- Closes the top and back of a small control console on a vehicle's deck, and carries its switches.
- Datum: the foot of the console's front face, in the middle.
- The console is 120 mm wide and open at top and back. Its front and side walls end 225.5 mm up and 90 mm back.
- Two cross bars at the back have outer faces 91.5 mm from the datum, with M4 threads 40 mm either side of the middle, 45 and 195 mm up.
- Five panel switches for 22.5 mm holes, with heads up to 30 mm across, one of them an emergency stop that may be struck with 150 N. Gloved fingers must work each one.
- The console's own fixing screws are inside, at the bottom, and must be reachable from above.
- Wiped with alcohol. Five a year.

Top and back in one piece leave the console wide open once four screws are out. The switches lift off with the lid, and a long key reaches the screws at the bottom.

It is 1.5 mm stainless 304, cut by laser and bent once. The top rests on the console's walls and the back lies against the bars, so the outside measures 93 mm deep and 227 mm high.

Three switches stand in a row 23 mm from the front edge and two in a row 40 mm behind it. Across the lid they are 38 mm apart, which leaves 8 mm between 30 mm heads. The right rear hole suits the emergency stop: its rear-row neighbour is on one side only, and its middle is 22 mm from the side wall, which takes most of a blow. The rear holes end about 16 mm before the bend, so bending doesn't distort them.

CAD program (build123d, mm):

```python
"""Console lid. Top and back; it lifts off with its switches, which opens the way to the console's own screws."""

import math
from typing import NamedTuple
from build123d import *

WIDTH = 630
DECK_Z = 755
WALL = 3
CONSOLE = (120, 90, 227)
CONSOLE_T = 1.5
LID_BAR_Z = (45, 195)
LID_SCREW_X = 40
SWITCH_HOLE = 22.5
SWITCH_PITCH = 38
SWITCH_ROWS = (-292, -252)
LEAD_IN = 0.5
PITCH = {2.5: 0.45, 3: 0.5, 4: 0.7, 5: 0.8, 6: 1, 8: 1.25}
CLEARANCE = {2.5: 2.9, 3: 3.4, 4: 4.5, 5: 5.5, 6: 6.6, 8: 9}
COUNTERBORE = {2.5: 5.2, 3: 6.2, 4: 7.8, 5: 9.5, 6: 11, 8: 15}
RIVET_NUT = {5: (7, 10.5, 6), 6: (9, 12, 7)}  # body, length as set, length of thread
BUTTON = "ISO7380"
SUNK = "ISO10642"
CUT = Mode.SUBTRACT
X, Y, Z = Vector(1, 0, 0), Vector(0, 1, 0), Vector(0, 0, 1)
HERE = Location()
SIDES = (-1, 1)


def about(half, middle=0):
    return (middle - half, middle + half)


def facing(point, way):
    """A place whose z points along way."""
    return Plane(origin=point, x_dir=Y if abs(way.X) > 0.9 else X, z_dir=way).location


def discs(d, points=((0, 0),)):
    with BuildSketch(mode=Mode.PRIVATE) as sketch:
        with Locations(*points):
            Circle(d / 2)
    return sketch.sketch


class Fold(NamedTuple):
    """The section of a bent sheet: the corners of its middle line, its thickness, and the inner radius of its bends."""
    line: list
    t: float
    r: float

    def legs(self):
        """Each straight leg as (start, end), and each bend as (centre, turn in degrees)."""
        points, r = [Vector(*p) for p in self.line], self.r + self.t / 2
        ends, bends = [points[0]], []
        for a, b, c in zip(points, points[1:], points[2:]):
            u, v = (b - a).normalized(), (c - b).normalized()
            turn = math.atan2(u.cross(v).Z, u.dot(v))
            back = r * math.tan(abs(turn) / 2)
            ends += [b - u * back, b + v * back]
            bends.append((b - u * back + Z.cross(u) * math.copysign(r, turn), math.degrees(turn)))
        ends.append(points[-1])
        return list(zip(ends[::2], ends[1::2])), bends

    def section(self):
        legs, bends = self.legs()
        skins = []
        for side in SIDES:
            moved = [[p + Z.cross(b - a).normalized() * side * self.t / 2 for p in (a, b)] for a, b in legs]
            edges = [Edge.make_line(*leg) for leg in moved]
            edges += [Edge.make_tangent_arc(one[1], one[1] - one[0], two[0]) for one, two in zip(moved, moved[1:])]
            skins.append((edges, moved[0][0], moved[-1][1]))
        (left, a, b), (right, c, d) = skins
        return Face(Wire.combine([*left, *right, Edge.make_line(a, c), Edge.make_line(b, d)])[0])


def prism(sketch, axis, span, mode=Mode.ADD):
    """Extrudes a sketch, drawn in (y, z), (x, z) or (x, y), over a span of the axis "x", "y" or "z"."""
    low, high = sorted(span)
    plane = {"x": Plane.YZ.offset(low), "y": Plane.XZ.offset(-high), "z": Plane.XY.offset(low)}[axis]
    return extrude(plane * sketch, high - low, dir=plane.z_dir, mode=mode)


def turned(profile, places=(HERE,), mode=Mode.ADD):
    """Revolves a closed profile of (diameter, z) about the z axis of each place."""
    solid = Solid.revolve(Face(Wire.make_polygon([(d / 2, 0, z) for d, z in profile])), 360, Axis.Z)
    return add([solid.moved(at) for at in places], mode=mode)


def bore(d, depth, at):
    """A seat with a lead-in, sunk from a place whose z points out of the metal."""
    turned([(0, 0), (d + 2 * LEAD_IN, 0), (d, -LEAD_IN), (d, -depth), (0, -depth)], [at], CUT)


def tapped(m, depth, places, blind=False):
    """A thread at its major diameter; a blind one ends in its core hole and the drill's point."""
    core, below = round(m - PITCH[m], 2), depth + 2 * PITCH[m]
    turned([(0, 0), (m, 0), (m, -depth), *([(core, -depth), (core, -below), (0, -below - 0.3 * core)] if blind else [(0, -depth)])], places, CUT)


def threads(m, depth, places):
    return [{"male": False, "d": m, "pitch": PITCH[m], "from": list(at.position), "to": list((at * Pos(0, 0, -depth)).position)} for at in places]


class Screws(list):
    """The seats of a set of like screws; each seat's z points to the head. grip: from the seat to where the thread begins."""

    def __init__(self, kind, m, length, grip, points, way=Z, frames=(HERE,)):
        super().__init__(frame * facing(point, way) for frame in frames for point in points)
        self.kind, self.m, self.length, self.grip = kind, m, length, grip
        self.name = f"{kind} M{m}x{length}"
        self.depth = length - grip + 1.5 * PITCH[m]

    def seats(self, at, part, down=0):
        """The seats that fall on a piece which stands at at, in its own coordinates."""
        box, own = part.bounding_box(optimal=False), [at.inverse() * seat * Pos(0, 0, -down) for seat in self]
        return [seat for seat in own if all(low - 1 <= v <= high + 1 for low, v, high in zip(box.min, seat.position, box.max))]

    def clear(self, piece, at=HERE, sunk=0):
        """Clearance holes, countersunk for such heads, or counterbored to the depth sunk."""
        d, head = CLEARANCE[self.m], 2.24 * self.m
        mouth = [(0, sunk), (COUNTERBORE[self.m], sunk), (COUNTERBORE[self.m], 0), (d, 0)] if sunk else [(0, 0), (d, 0)]
        if self.kind == SUNK:
            mouth = [(0, 0), (head, 0), (d, (d - head) / 2)]
        turned([*mouth, (d, -self.grip), (0, -self.grip)], [seat * Pos(0, 0, self.grip) for seat in self.seats(at, piece.part, self.grip)], CUT)

    def tap(self, piece, at=HERE, through=0):
        """Tapped holes: blind, or through a wall of that thickness."""
        tapped(self.m, through or self.depth, self.seats(at, piece.part, self.grip), blind=not through)

    def rivet(self, piece, at, wall):
        """Holes for flush rivet nuts, in a wall too thin to tap."""
        for seat in self.seats(at, piece.part, self.grip):
            bore(RIVET_NUT[self.m][0], wall, seat)

    def sleeve(self, piece, at, down):
        """Holes through a box tube; the wall at the depth down lets in a spacer, so that the screw can't crush the tube."""
        self.clear(piece, at)
        turned([(0, 0), (COUNTERBORE[self.m], 0), (COUNTERBORE[self.m], -WALL), (0, -WALL)], self.seats(at, piece.part, down), CUT)

    def below(self, down):
        return [seat * Pos(0, 0, -down) for seat in self]

    def threads(self, at, part, through=0):
        return threads(self.m, through or self.depth, self.seats(at, part, self.grip))


CONSOLE_PLACE = Pos(0, -WIDTH / 2, DECK_Z)
CONSOLE_TOP = DECK_Z + CONSOLE[2]
SELECTOR, START_BUTTON, KEY_SWITCH = (Pos(k * SWITCH_PITCH, SWITCH_ROWS[0], CONSOLE_TOP) for k in (-1, 0, 1))
JOYSTICK, STOP_BUTTON = (Pos(k * SWITCH_PITCH, SWITCH_ROWS[1], CONSOLE_TOP) for k in (0, 1))
LID_SCREWS = Screws(BUTTON, 4, 8, CONSOLE_T, [(side * LID_SCREW_X, CONSOLE[1] + 2 * CONSOLE_T, z) for z in LID_BAR_Z for side in SIDES], Y, [CONSOLE_PLACE])
LID_FOLD = Fold([(0, CONSOLE[2] - CONSOLE_T / 2), (CONSOLE[1] + CONSOLE_T / 2 + CONSOLE_T, CONSOLE[2] - CONSOLE_T / 2), (CONSOLE[1] + CONSOLE_T / 2 + CONSOLE_T, 0)], CONSOLE_T, CONSOLE_T)

holes = [(at.position.X, at.position.Y + WIDTH / 2) for at in (SELECTOR, START_BUTTON, KEY_SWITCH, JOYSTICK, STOP_BUTTON)]
with BuildPart() as lid:
    prism(LID_FOLD.section(), "x", about(CONSOLE[0] / 2))
    prism(discs(SWITCH_HOLE, holes), "z", (CONSOLE[2] - CONSOLE_T, CONSOLE[2]), CUT)
    LID_SCREWS.clear(lid, CONSOLE_PLACE)

result = lid.part
```
